Design the lower cover of an outdoor servo, which closes a 40.6 x 20.2 mm body with 1.2 mm corner radii and clamps it with four 2 mm screws on 35.5 x 15.1 mm, heads 3.5 x 0.9 mm, none of which may stand below the underside. Measured from the joint plane, with x from mid-length, a 17.1 mm motor at x 10.3 reaches 2.4 mm down and its 4.7 mm tail 4.4 mm; a circuit board from x -18.6 to 1.4, 17.4 mm wide but only 10 mm from x -15.2 to its -x end, rests against ledges with its underside 2.0 mm up and must be kept there; a flat three-wire lead in a rubber grommet leaves the -x end 2.2 mm down; and a 0.5 mm sealing cord lies in the body's rim, in a rebate 0.38 mm high that starts 0.45 mm inside the outline and is open inwards; the cord needs it as far as 1.07 mm. The body's wall is 1.2 mm thick, with posts of 1.8 mm radius round the screws and, at x -0.4, a tongue 1 mm wide on each long side. The cover may go 8.5 mm down, sees splashes, and is needed 100,000 times a year.

The motor's tail sets the depth. The cover is 5.6 mm deep, with a pocket that leaves 0.4 mm under the tail and 0.8 mm of floor. Most of the floor is 1.2 mm thick and the wall 1.6 mm, or 1.2 to 1.3 mm beside the motor, moulded in PA6-GF30.

The four corners step up by 1.5 mm, and the screw heads sit in pockets above that step, clear of the underside. Each screw has a small O-ring seat over its head, because it passes inside the main seal.

Four props rise past the joint to 0.1 mm under the board, so it stays on its ledges without being clamped. Two beads, 0.3 mm high and 21 mm long, stand 1.12 mm inside the outline on the long sides and close that stretch of the open rebate behind the cord.

The lead's notch is open at the joint, so the grommet drops in with its wires already through it. The notch is 5.2 mm wide at its foot and widens by 3 degrees a side.

The part in FreeCAD (millimetres):

```python
"""Bottom cover. Heights count up from its underside, so the joint plane is at z = 5.6."""

import math
import FreeCAD as App
import Part
from FreeCAD import Vector

LENGTH, WIDTH, CORNER_R = 40.6, 20.2, 1.2
DRAFT = 0.5
LOWER_SEAM = 5.6
SEAM_BREAK, SOLE_R = 0.15, 0.6
RELIEF_X, RELIEF_Y, RELIEF_H, RELIEF_R = 15.7, 5.5, 1.5, 2.0
OUTPUT_X = -10.2
CENTRE_X = OUTPUT_X + 11.2
MOTOR_X = CENTRE_X + 9.3  # the motor's axis, from mid-length
LEAD_IN = 0.3
MOTOR_Z = 26.0
MOTOR_D = 17.1
MOTOR_L = 22.8
MOTOR_TAIL = (4.7, 2.0)

CASE_SCREW_HEAD_D, CASE_SCREW_HEAD_H, CASE_SCREW_CLEAR = 3.5, 0.9, 2.1
CASE_SCREW_PITCH = (35.5, 15.1)
CASE_SCREW_Z = RELIEF_H + CASE_SCREW_HEAD_H
WALL = 1.2
BOTTOM_WALL = 1.6
FLOOR = 1.2
INSIDE_R = 0.3
FIT = 0.05
ROOM = 0.2
BOTTOM_POST_R = 2.3
BACKING_Z = 2.8
RIB_T = 1.0
RIB_REACH = 1.5
SIDE_RIB_X = -0.4
END_PROP_Y, BOARD_PLAY = (4.0, 5.1), 0.1  # props in the bottom cover keep the board on its ledges
BEAD_X, BEAD_INSET, BEAD_H = (-14.5, 6.5), 1.12, 0.3  # the bottom cover's beads close the lower rebate from inside
SCREW_RING_SEAT = (2.8, 0.65)
BOARD_Z = 7.6
NOTCH_W = 5.2
NOTCH_Z = 2.1


def lean(height, angle=DRAFT):
    return height * math.tan(math.radians(angle))


def corners(pitch):
    return [(sx * pitch[0] / 2, sy * pitch[1] / 2) for sx in (-1, 1) for sy in (-1, 1)]


def edges_at(shape, z):
    """The edges that lie level at height z."""
    return [edge for edge in shape.Edges if abs(edge.CenterOfMass.z - z) < 1e-4]


def rounded(points, radii):
    """A closed outline with square corners, each rounded to its own radius."""
    arcs = []
    for i, (point, r) in enumerate(zip(points, radii)):
        back = (points[i - 1] - point).normalize() * r
        ahead = (points[(i + 1) % len(points)] - point).normalize() * r
        centre = point + back + ahead
        middle = centre + (point - centre).normalize() * r
        arcs.append((point + back, middle, point + ahead))
    edges = []
    for i, arc in enumerate(arcs):
        edges.append(Part.Arc(*arc).toShape())
        edges.append(Part.LineSegment(arc[2], arcs[(i + 1) % len(arcs)][0]).toShape())
    return Part.Wire(edges)


def rectangle(x, y, z, length, width, r=0.0):
    """A rectangle about (x, y), with rounded corners if r is given."""
    signs = [(-1, -1), (1, -1), (1, 1), (-1, 1)]
    points = [Vector(x + sx * length / 2, y + sy * width / 2, z) for sx, sy in signs]
    if r:
        return rounded(points, [r] * 4)
    return Part.makePolygon(points + points[:1])


def drafted(x, y, z, length, width, height, angle=DRAFT, r=0.0):
    """A rectangle drawn up (or down, if height is negative) that narrows on its way; a negative angle widens it."""
    inset = lean(abs(height), angle)
    start = rectangle(x, y, z, length, width, r)
    end = rectangle(x, y, z + height, length - 2 * inset, width - 2 * inset, r - inset if r else 0.0)
    return Part.makeLoft([start, end], True, True)


def room_plan(z, inset, post_r, root_r=2 * INSIDE_R):
    """The room inside the wall, between the four screw posts."""
    wall_x, wall_y = LENGTH / 2 - inset, WIDTH / 2 - inset
    post_x, post_y = [pitch / 2 - post_r for pitch in CASE_SCREW_PITCH]
    points = [
        (wall_x, -post_y), (wall_x, post_y), (post_x, post_y),
        (post_x, wall_y), (-post_x, wall_y), (-post_x, post_y),
        (-wall_x, post_y), (-wall_x, -post_y), (-post_x, -post_y),
        (-post_x, -wall_y), (post_x, -wall_y), (post_x, -post_y),
    ]
    return rounded([Vector(x, y, z) for x, y in points], [root_r, root_r, post_r] * 4)


def grommet_notch():
    """The notch in the bottom cover's end wall, open to the lower seam."""
    x, low = -LENGTH / 2, NOTCH_W / 2
    high = low + lean(LOWER_SEAM - NOTCH_Z, 3)
    points = [
        Vector(x, -low, NOTCH_Z),
        Vector(x, low, NOTCH_Z),
        Vector(x, high, LOWER_SEAM),
        Vector(x, -high, LOWER_SEAM),
    ]
    profile = Part.Face(Part.makePolygon(points + points[:1]))
    return profile.extrude(Vector(BOTTOM_WALL + ROOM, 0, 0))


def reliefs(z, angle, grow=0.0):
    """The four corners that are stepped back for the screw heads."""
    size = 2 * (LENGTH / 2 - RELIEF_X)
    return [
        drafted(x, y, z, size + 2 * grow, size + 2 * grow, -z, angle, RELIEF_R + grow)
        for x, y in corners((2 * RELIEF_X + size, 2 * RELIEF_Y + size))
    ]


def board_props():
    """They rise into the body, set the cover by its walls, posts and tongues, and keep the board on its ledges."""
    top, side_x, inset = BOARD_Z - BOARD_PLAY, SIDE_RIB_X - RIB_T - 2 * FIT, WALL + 2 * FIT
    side_y = (WIDTH - 2 * inset - RIB_REACH) / 2
    end_x, end_y = inset - LENGTH / 2 + RIB_REACH / 2, sum(END_PROP_Y) / 2
    props = []
    for side in (-1, 1):
        props.append(drafted(side_x, side * side_y, top, RIB_T, RIB_REACH, FLOOR - top, -DRAFT))
        props.append(drafted(end_x, side * end_y, top, RIB_REACH, END_PROP_Y[1] - END_PROP_Y[0], FLOOR - top, -DRAFT))
    return [prop.makeChamfer(LEAD_IN, edges_at(prop, top)) for prop in props]


def seam_beads():
    """They stand on the long walls' rims, inside the lower seam ring."""
    x, y = sum(BEAD_X) / 2, (WIDTH - BEAD_INSET - BOTTOM_WALL) / 2
    length, width = BEAD_X[1] - BEAD_X[0], BOTTOM_WALL - BEAD_INSET
    return [drafted(x, side * y, LOWER_SEAM, length, width, BEAD_H, 4 * DRAFT) for side in (-1, 1)]


def bottom_cover_room():
    """What the core forms in the bottom cover."""
    taper = lean(LOWER_SEAM - FLOOR)
    rim = room_plan(LOWER_SEAM, BOTTOM_WALL, BOTTOM_POST_R)
    base = room_plan(FLOOR, BOTTOM_WALL + taper, BOTTOM_POST_R + taper, 2 * INSIDE_R - taper)
    room = Part.makeLoft([rim, base], True, True)
    room = room.makeFillet(INSIDE_R, edges_at(room, FLOOR))
    room = room.cut(reliefs(BACKING_Z, -2 * DRAFT, WALL))
    # Room for the motor's can and tail bearing
    can_r, can_h = MOTOR_D / 2 + ROOM, LOWER_SEAM - BACKING_Z
    can = Part.makeCone(can_r, can_r + lean(can_h), can_h, Vector(MOTOR_X, 0, BACKING_Z))
    tail_r, tail_z = MOTOR_TAIL[0] / 2, MOTOR_Z - MOTOR_L - MOTOR_TAIL[1] - 2 * ROOM
    tail = Part.makeCone(tail_r + ROOM, tail_r + 2 * ROOM, FLOOR, Vector(MOTOR_X, 0, tail_z))
    ring_top = CASE_SCREW_Z + SCREW_RING_SEAT[1]
    clear_r = CASE_SCREW_CLEAR / 2
    holes = [
        Part.makeCone(clear_r, clear_r + FIT, LOWER_SEAM - ring_top, Vector(x, y, ring_top))
        for x, y in corners(CASE_SCREW_PITCH)
    ]
    return room.fuse([can, tail] + holes).removeSplitter()


cover = drafted(0, 0, LOWER_SEAM, LENGTH, WIDTH, -LOWER_SEAM, r=CORNER_R)
cover = cover.makeChamfer(SEAM_BREAK, edges_at(cover, LOWER_SEAM))
cover = cover.cut(reliefs(RELIEF_H, -4 * DRAFT))
cover = cover.makeFillet(SOLE_R, edges_at(cover, 0))

seats = []
for x, y in corners(CASE_SCREW_PITCH):
    head_r = CASE_SCREW_HEAD_D / 2
    seats.append(Part.makeCone(head_r + 2 * FIT, head_r + FIT, CASE_SCREW_HEAD_H, Vector(x, y, RELIEF_H)))
    seats.append(Part.makeCylinder(SCREW_RING_SEAT[0] / 2, SCREW_RING_SEAT[1], Vector(x, y, CASE_SCREW_Z)))
cover = cover.cut(seats)
cover = cover.cut(bottom_cover_room())
cover = cover.cut(grommet_notch()).removeSplitter()
cover = cover.fuse(board_props()).removeSplitter()
cover = cover.fuse(seam_beads()).removeSplitter()

result = cover
Part.show(result)
```
